- Axle of the hand-turned turret in a bench hardness tester. Turret stations must return within 0.05 mm.
- Heights count upward from the underside of the turret disc.
- Disc: bore 12.5 mm, 11.5 mm thick at its hub, fixed to the spindle without play.
- Two bearing inner rings, bore 12 mm, at 11.5 to 17.5 and 24.5 to 30.5 mm, with a loose spacer between them.
- On the upper ring lie a washer, 3 mm thick with an 8.2 mm bore, and a thin M8x1 nut, 4 mm high. They clamp rings and disc together.
- Below the disc, a nosepiece with a recess 20 mm across and 4 mm deep must sit on the same axis.
- Loads: 15 N of turret, 70 N of bearing preload, and a detent pushing with up to 21 N at 50 mm radius.
- A lever passes above and dips to 44 mm.
- Dry indoor lab. 400 a year.

Three things must share one axis here: disc, bearings and nosepiece. So the spindle is turned from C45 between centre and chuck, and its two seats are ground. The inner rings are clamped and don't turn on it, so it needs no hardening.

- **Head:** 19.96 mm across and 3 mm high, it centres the nosepiece in its 20 mm recess and takes the nut's pull.
- **Disc seat:** 12.52 mm, a 0.02 mm press fit. The 11.99 mm journal above it passes through the disc's bore freely, so pressing starts only at the seat. A sharp upper edge on the seat could shave the bore or start the disc askew, as the journal has 0.51 mm of play there and doesn't guide it. So the seat begins with a lead-in 1 mm long and 0.2 mm deep, from 12.12 mm across at 11 mm to the full 12.52 mm at 10 mm.
- **Journal:** 11.99 mm, so both rings slide on.
- **Shoulders:** the disc seat ends at 11 mm, 0.5 mm below the hub's top, and the journal at 30 mm, 0.5 mm below the upper ring's top. The nut therefore clamps rings and disc, and never a step of the spindle.
- **Thread:** M8x1 up to 39.5 mm, 2 mm past the nut and 4.5 mm under the lever.

The model, in FreeCAD:

```python
"""Turret spindle. The disc is pressed on a seat of its own; the nut clamps it and both inner rings against the head, which centres the nosepiece"""

import math
import FreeCAD as App
import Part
from FreeCAD import Vector

FOCUS_Z = 371.5
PARFOCAL = 45
DISC_Z = FOCUS_Z + PARFOCAL
DISC_T = 8
DISC_HUB = 3.5
DISC_TOP = DISC_Z + DISC_T
TURRET_BEARING = (12, 24, 6)
TURRET_BEARINGS_Z = (DISC_TOP + DISC_HUB, 441)
WASHER_Z = TURRET_BEARINGS_Z[1] + TURRET_BEARING[2]
SPINDLE_D, SPINDLE_HEAD, SPINDLE_THREAD, SPINDLE_TOP, DISC_BORE = TURRET_BEARING[0] - 0.01, (20, 3), (8, 1), 456, 12.5  # the inner rings slide on, and are clamped
GRIP = 0.02  # a press fit's interference
LEAD_IN = (1, 0.2)  # length and depth; it centres the disc's bore on the press seat


def turned(profile):
    """A solid from a profile of (r, z) corners, revolved about z."""
    points = [Vector(r, 0, z) for r, z in profile]
    face = Part.Face(Part.makePolygon(points + points[:1]))
    return face.revolve(Vector(0, 0, 0), Vector(0, 0, 1), 360)


def relief(pitch):
    """The width of the groove that ends a thread."""
    return max(1.6 * pitch, 1.2)


def threaded(d, pitch, shoulder, end):
    """The (r, z) corners of a thread, from its relief at a shoulder to its chamfered end."""
    way, root = math.copysign(1, end - shoulder), d / 2 - 0.7 * pitch
    start = shoulder + way * relief(pitch)
    return [(root, shoulder), (root, start), (d / 2, start), (d / 2, end - 0.7 * way * pitch), (root, end)]


head, height, r, press = SPINDLE_HEAD[0] / 2 - 0.02, SPINDLE_HEAD[1], SPINDLE_D / 2, (DISC_BORE + GRIP) / 2
step, shoulder, top = DISC_T + DISC_HUB - 0.5, WASHER_Z - DISC_Z - 0.5, SPINDLE_TOP - DISC_Z
result = turned([(0, -height), (head - 0.5, -height), (head, 0.5 - height), (head, 0), (press - 0.3, 0), (press - 0.3, 1.2), (press, 1.2), (press, step - LEAD_IN[0]), (press - LEAD_IN[1], step), (r, step), (r, shoulder - 0.5), (r - 0.3, shoulder),
                 *threaded(*SPINDLE_THREAD, shoulder, top), (0, top)])

Part.show(result)
```
